Current of 13.7 A has to enter a tubular heating element without warming its end. From the tube's mouth, the first 48 mm inward must stay cold; there the bore is 6.4 mm and needs at least 1.3 mm of insulating powder round the conductor. Beyond that, a coil of 0.6 mm wire, 3.2 mm across, is welded on. Outward, the conductor passes a ceramic bush 6 mm high with a 4.2 mm bore, then carries M4 nuts, washers and a link, stacked to 15.9 mm above the mouth. The heater takes six, or 30,000 a year.

With 30,000 a year, I want a pin cold formed from wire with a rolled thread, and that settles the shank: 3.55 mm is the blank for a rolled M4. Where it is plain, it leaves 1.4 mm of powder all round.

In 304 the 65 mm from coil to outer end has about 0.72 × 0.065 / 9.9 = 0.0047 ohm, so 13.7 A makes only 0.9 W.

The inner end steps down through a 1.5 mm cone to a spigot 2.0 mm across and 5 mm long, which fits the coil's bore for welding. The thread runs from 5 to 17 mm above the mouth. It starts 1 mm inside the bush, so the lower nut can clamp right down, and it ends 1.1 mm above the top nut.

With a smooth shank, tightening the nuts could turn or pull the pin in the powder and tear the coil's weld. So it has a knurl rolled on from 15 to 45 mm inward of the mouth, at most 3.8 mm across, which still leaves (6.4 − 3.8) / 2 = 1.3 mm of powder. The knurl's 20 ridges hold against the torque. They are broken into four bands of 6 mm, 2 mm apart, so that powder packs in between and the ridges' ends hold against the pull.

The model, in CadQuery:

```python
"""Cold pin."""

import cadquery as cq

MOUTH = 18  # from the liquid side of the heater's head out to the tube's mouth, which is the program's zero
COLD_L = 30  # unheated beyond that side of the head
WIRE_D, COIL_D = 0.6, 3.2
PIN_M = 4
PIN_D = 3.55  # the blank of the rolled thread
PIN_OUT, PIN_THREAD = 17, 12
PIN_IN = MOUTH + COLD_L
PIN_CONE, PIN_TIP_L = 1.5, 5  # the spigot that carries the coil
PIN_KNURL = (-45, -15)  # keys the pin in the powder against the nuts' pull and torque
KNURL_D, KNURL_RIDGES = 3.8, 20  # at most 3.8 across, to leave 1.3 of powder
KNURL_ROOT_D = 2 * PIN_D - KNURL_D  # rolling raises the ridges out of the grooves
KNURL_BAND, KNURL_GAP = 6, 2  # powder packs into the gaps and holds the ridges' ends
PIN_TIP_D = COIL_D - 2 * WIRE_D

tip = -PIN_IN - PIN_CONE - PIN_TIP_L
pin = (
    cq.Workplane("XZ")
    .polyline([
        (0, tip),
        (PIN_TIP_D / 2, tip),
        (PIN_TIP_D / 2, tip + PIN_TIP_L),
        (PIN_D / 2, -PIN_IN),
        (PIN_D / 2, PIN_OUT - PIN_THREAD),
        (PIN_M / 2, PIN_OUT - PIN_THREAD),
        (PIN_M / 2, PIN_OUT),
        (0, PIN_OUT),
    ])
    .close()
    .revolve(360, (0, 0, 0), (0, 1, 0))
)

# The knurl: each band of ridges takes the place of a length of plain shank
ridges = cq.Workplane("XY").moveTo(KNURL_D / 2, 0)
for k in range(1, 2 * KNURL_RIDGES):
    ridges = ridges.polarLineTo(KNURL_ROOT_D / 2 if k % 2 else KNURL_D / 2, k * 180 / KNURL_RIDGES)
ridges = ridges.close().extrude(KNURL_BAND)
plain = cq.Workplane("XY").circle(PIN_D).extrude(KNURL_BAND)
for z in range(PIN_KNURL[0], PIN_KNURL[1], KNURL_BAND + KNURL_GAP):
    pin = pin.cut(plain.translate((0, 0, z))).union(ridges.translate((0, 0, z)))

result = pin
```
